We need a joint between a bent sheet bracket and the tube of a small robot's leg, 1,800 a year. The bracket's face is 1.5 mm thick and 25 mm wide, with an 8 mm hole ringed by four 2.3 mm holes on a 16.7 mm circle. The tube is 12.7 mm outside and stands square to that face. Its end is bored to 11 mm for 16 mm, and has a 3.1 mm hole through one wall, 8 mm from the end, for a 4-40 screw. The leg's servo can bend the joint with 0.94 N·m. Students put it together with hex keys.

Apart from its screw holes this is a round part, so it is turned from 6061-T6 bar. A pilot 7.8 mm across and 1.2 mm long centres it in the bracket without coming through the 1.5 mm sheet. The spigot is 10.95 mm, which leaves 0.05 mm in the tube, and at 14 mm long it stops short of the bore's end, so the tube seats on the flange.

The flange is 21 mm across. Prying over its 10.5 mm radius, 0.94 N·m asks about 90 N of the screws together. Their heads have to sit beside the tube: a 2-56 socket cap head, 3.55 mm across, clears it by 0.2 mm.

The bore is 5 mm. That leaves 3 mm of wall for the 4-40 cross thread, between four and five turns, and a bending stress of about 8 MPa before the cross hole's effect.

The model, in CadQuery:

```python
"""Tube hub. The flange's seat is at z = 0, the spigot above it and the pilot below."""

import cadquery as cq

UNC_4_40 = (2.85, 0.635)
PATTERN_HOLE = 2.3
PATTERN_R = 8.35
HUB_D, HUB_FLANGE, HUB_BORE, HUB_PILOT_D, HUB_PILOT, SPIGOT_D, SPIGOT_L, LEAD_IN = 21, 2, 5, 7.8, 1.2, 10.95, 14, 0.4
CROSS_AT = 8

section = [
    (0, -HUB_PILOT),
    (HUB_PILOT_D / 2 - LEAD_IN, -HUB_PILOT),
    (HUB_PILOT_D / 2, -HUB_PILOT + LEAD_IN),
    (HUB_PILOT_D / 2, 0),
    (HUB_D / 2, 0),
    (HUB_D / 2, HUB_FLANGE),
    (SPIGOT_D / 2, HUB_FLANGE),
    (SPIGOT_D / 2, HUB_FLANGE + SPIGOT_L - LEAD_IN),
    (SPIGOT_D / 2 - LEAD_IN, HUB_FLANGE + SPIGOT_L),
    (0, HUB_FLANGE + SPIGOT_L),
]

hub = (
    cq.Workplane("XZ")
    .polyline(section)
    .close()
    .revolve(360, (0, 0, 0), (0, 1, 0))
    .faces(">Z")
    .workplane(origin=(0, 0, 0))
    .hole(HUB_BORE)
    .faces(">Z")
    .workplane(origin=(0, 0, 0))
    .polarArray(PATTERN_R, 0, 360, 4)
    .hole(PATTERN_HOLE)
)

cross_hole = (
    cq.Workplane("YZ", origin=(0, 0, HUB_FLANGE + CROSS_AT))
    .circle(UNC_4_40[0] / 2)
    .extrude(SPIGOT_D)
)

result = hub.cut(cross_hole)
```
